Each of a drone's eight lift motors, 80 a year, needs a mount between its foot, with four M3 threads on a 19 mm circle, and a flat seat on the boom, with four M3 threads on a 38 mm circle in line with them. The seat is 52 mm long and has a 27 mm opening in its middle, through which three motor leads of 1.6 mm pass between the screws; the motor is 31.5 mm across, and its shaft's end needs room at the centre. Full thrust of 11 N pulls six of the motors off their seats and presses the other two onto them, their torque peaks at 0.23 N m, and the mounts stand in the open air.

Two sets of four screws in line with each other suggest a cross: one arm for each pair, and open corners for the leads. It is laser-cut from 2 mm 6061-T6, tumbled and anodised black against the weather.

The arms are 7 mm wide with round ends, 45 mm over all, which fits the 52 mm seat. All eight screw holes are 3.4 mm. The motor's screws go in from below, and their heads hang in the seat's opening. A 7 mm hole at the centre clears the shaft.

Thrust gives each arm 2.75 N over the 9.5 mm between its two screws. At a hole, where 3.6 mm of width is left, that is 26 / 2.4 = 11 MPa, so 2 mm is ample and the mount stays flat under the motor.

Fillets of 7 mm between the arms stiffen the middle against the motor's torque and still leave the leads free.

The part in CadQuery (millimetres):

```python
"""Cross mount."""

import cadquery as cq

MOUNT_T, MOUNT_BOLTS, MOUNT_ARM, MOUNT_FILLET = 2, 38, 7, 7  # cross mount
MOTOR_BOLTS = 19
CLEAR = {1.7: 2, 2: 2.2, 2.5: 2.8, 3: 3.4, 4: 4.5}


def cross(d):
    return [(d / 2, 0), (0, d / 2), (-d / 2, 0), (0, -d / 2)]


def arm(angle):
    return (
        cq.Workplane("XY", origin=(0, 0, -MOUNT_T / 2))
        .slot2D(MOUNT_BOLTS + MOUNT_ARM, MOUNT_ARM, angle)
        .extrude(MOUNT_T)
    )


inner = MOUNT_ARM / 2 + 0.5  # just around the corners between the arms

result = (
    arm(0)
    .union(arm(90))
    .edges("|Z")
    .edges(cq.selectors.BoxSelector((-inner, -inner, -MOUNT_T), (inner, inner, MOUNT_T)))
    .fillet(MOUNT_FILLET)
    .faces(">Z")
    .workplane(origin=(0, 0, 0))
    .hole(2 * 3.5)  # for the shaft's end
    .faces(">Z")
    .workplane(origin=(0, 0, 0))
    .pushPoints(cross(MOTOR_BOLTS) + cross(MOUNT_BOLTS))
    .hole(CLEAR[3])
)
```
